Cover for the brake and encoder on the back of a robot's motor, which lies on its side; 300 a year. z runs outward from the floor of the motor's rear recess.
- The recess is 80 across and 14 deep, with M3 threads on a 73 mm circle at left, top and right.
- Inside: a brake 56 across up to z 25, giving off 6 W, then a circuit board 57 across; screw heads reach z 37.6.
- A 5 mm encoder lead leaves straight down, its centre at z 30. Its plug ends 24 mm from the motor's axis, and no pull on the lead may reach it.
- The cover has to come off backwards with the lead still plugged in.
- Students will handle it, and it stands indoors.

A thin cup with ears, a slot and a tongue would need a mould, which 300 a year doesn't justify, so it is sintered in black PA12, closed end down.

The cup is 67 mm across and 40 mm long with 2 mm walls. Inside that is 63 by 38 mm, 3 mm clear round the board and 0.4 mm over the screw heads. Three ears, 3 mm thick, take the screws and end just inside the 80 mm recess.

The underside has no ear and is open: a gap 59 mm wide and 13 mm high lets air in to the brake. From it an 11 mm slot runs up to z 32.5, so the cap slides back over the lead.

With the top of the cup closed, the brake's warm air would have no way out: gap and slot are both underneath, the gap wholly inside the 14 mm deep recess. So five vents, 3 mm wide and 7 mm apart from centre to centre, go through the top of the wall, from z 16 to z 36, just clear of the recess.

At the slot's end a tongue, 6 mm wide and 3 mm thick, runs out to 40 mm from the axis, right beside the lead. The lead is tied to it, and a wider lip at the tip keeps the tie from slipping off. The tie is cut before the cap is drawn back.

The model, in CadQuery:

```python
"""Motor cap."""

import math
import cadquery as cq

CLEARANCE = {3: 3.4, 4: 4.5, 5: 5.5, 6: 6.6}
BRAKE_L = 25
STANDOFF_L = 8
BOARD_Z = BRAKE_L + STANDOFF_L
CAP_D, CAP_L, CAP_WALL, CAP_EDGE = 67, 40, 2, 1
CAP_PCD, CAP_EAR_W, CAP_EAR_T, CAP_EAR_ANGLES = 73, 6.4, 3, (0, 90, 180)
CAP_GAP_W, CAP_GAP_L, CAP_OUTLET = 59, 13, 11  # open underneath: it lets air in to the brake, and lifts off board and cable once drawn back by 25
CAP_VENTS, CAP_VENT_W, CAP_VENT_PITCH, CAP_VENT_Z = 5, 3, 7, (16, 36)  # through the top of the wall, clear of the motor's recess: the brake's warm air leaves here
CAP_OUTLET_Z, SIGNAL_CABLE_D = BOARD_Z - 3, 5
SADDLE_W, SADDLE_T, SADDLE_END, SADDLE_LIP = 6, 3, 40, 1.5  # a tongue at the outlet, to which the encoder's lead is tied, so that no pull reaches its plug
SADDLE_Z = CAP_OUTLET_Z + SIGNAL_CABLE_D / 2


def polar(radius, angle):
    return radius * math.cos(math.radians(angle)), radius * math.sin(math.radians(angle))


CAP_SCREWS = [polar(CAP_PCD / 2, a) for a in CAP_EAR_ANGLES]

cap = cq.Workplane("XY").circle(CAP_D / 2).extrude(CAP_L).faces(">Z").edges().fillet(CAP_EDGE)
for a in CAP_EAR_ANGLES:
    ear = (
        cq.Workplane("XY")
        .center(*polar(CAP_PCD / 2 - CAP_EAR_W / 2, a))
        .slot2D(2 * CAP_EAR_W, CAP_EAR_W, a)
        .extrude(CAP_EAR_T)
    )
    cap = cap.union(ear)

bore = cq.Workplane("XY").circle(CAP_D / 2 - CAP_WALL).extrude(CAP_L - CAP_WALL)
screws = cq.Workplane("XY").pushPoints(CAP_SCREWS).circle(CLEARANCE[3] / 2).extrude(CAP_EAR_T)
gap = cq.Workplane("XZ").rect(CAP_GAP_W, 2 * CAP_GAP_L).extrude(CAP_D).edges("|Y").fillet(2)
outlet = cq.Workplane("XZ").rect(CAP_OUTLET, 2 * SADDLE_Z).extrude(CAP_D)
vents = (
    cq.Workplane("XZ")
    .center(0, sum(CAP_VENT_Z) / 2)
    .rarray(CAP_VENT_PITCH, 1, CAP_VENTS, 1)
    .slot2D(CAP_VENT_Z[1] - CAP_VENT_Z[0], CAP_VENT_W, 90)
    .extrude(-CAP_D)  # upward
)
cap = cap.cut(bore).cut(screws).cut(gap).cut(outlet).cut(vents)

saddle = cq.Workplane("XY", origin=(0, -SADDLE_END, SADDLE_Z))
tongue = saddle.box(SADDLE_W, SADDLE_END + CAP_WALL - CAP_D / 2, SADDLE_T, centered=(True, False, False))
lip = saddle.box(SADDLE_W + 2 * SADDLE_LIP, SADDLE_LIP, SADDLE_T, centered=(True, False, False))

result = cap.union(tongue).union(lip)
```
